The main camera of our bomb disposal robot turns on a hollow post behind the elbow. Design what carries that post on the upper arm. Ten a year.

The arm's back is a flat aluminium face, 90 mm wide and 12 mm thick. Measure from its elbow end, x towards the gripper: the post stands at x = -100, 8 mm right of the centreline. It has a 19.94 mm spigot, 4 mm long, and a flange 54 mm across with four countersunk M4 screws on a 42 mm circle. Wires enter the post from below, coming along the arm.

An electronics box begins at x = 137. The camera head turns 7 mm above the plate's top and sweeps 70 mm round the post. It weighs about 2 kg, with its centre of mass about 130 mm above the plate; allow for 10 g knocks. The picture must not shake.

A plain flat plate is enough: 220 × 76 × 8 mm, reaching out over the end of the arm. Because the post stands beyond the arm, its underside is open and the wires go straight up through the 20 mm hole that also centres it.

A 10 g knock on 2 kg is 196 N. It acts 100 mm beyond the arm's end and 130 mm up, so a slanting knock has a lever of √(100² + 130²) = 164 mm. At the arm's end it bends the plate with 196 × 0.164 = 32 Nm, or 40 MPa. The stress is low because stiffness sets the thickness: under its own weight the head sags about 0.03 mm with the arm level. With the arm upright, the weight bends the plate with 19.6 × 0.13 = 2.5 Nm; that tilts the head by 0.0011 rad and moves its centre of mass about 0.15 mm. At 4 mm the plate would sag eight times as much.

Four M6 screws at x = 20 and 65, 22 mm either side, hold it to the arm, all outside the head's sweep. Four M4 threads take the post's flange, and one M5 thread a cable clip.

It is cut from 6061 by laser; seat and holes are machined in one set-up.

CAD program (OpenSCAD, mm):

```openscad
// Head plate.

$fn = 96;
eps = 0.01;

edge = 0.5;  // lead-in chamfer
clear_m6 = 6.6;  // ISO 273 clearance hole
head_x = -100;
head_y = -8;
head_plate_t = 8;
head_plate_screws = [for (x = [20, 65], y = [-22, 22]) [x, y]];
post_d = 20;
post_circle = 42;
head_clip = [-10, -20];

post = [head_x, head_y];

function circle_of(d, count, start = 0, about = [0, 0]) =
    [for (k = [0 : count - 1])
        let (angle = start + 360 * k / count)
        about + d / 2 * [cos(angle), sin(angle)]];

module panel(x0, x1, y0, y1, radius) {
    translate([x0 + radius, y0 + radius])
        offset(r = radius)
            square([x1 - x0 - 2 * radius, y1 - y0 - 2 * radius]);
}

module holes(points, d, depth) {
    for (point = points)
        translate([point[0], point[1], -eps])
            cylinder(d = d, h = depth + 2 * eps);
}

// Bored or reamed holes with a lead-in.
module seats(points, d, depth) {
    for (point = points)
        translate([point[0], point[1], 0])
            rotate_extrude()
                polygon([
                    [0, -eps],
                    [d / 2, -eps],
                    [d / 2, depth - edge],
                    [d / 2 + edge + eps, depth + eps],
                    [0, depth + eps]
                ]);
}

difference() {
    linear_extrude(head_plate_t)
        panel(head_x - 38, 82, -38, 38, 16);
    holes(head_plate_screws, clear_m6, head_plate_t);
    seats([post], post_d, head_plate_t);
    holes(circle_of(post_circle, 4, 45, post), 4, head_plate_t);
    holes([head_clip], 5, head_plate_t);
}
```
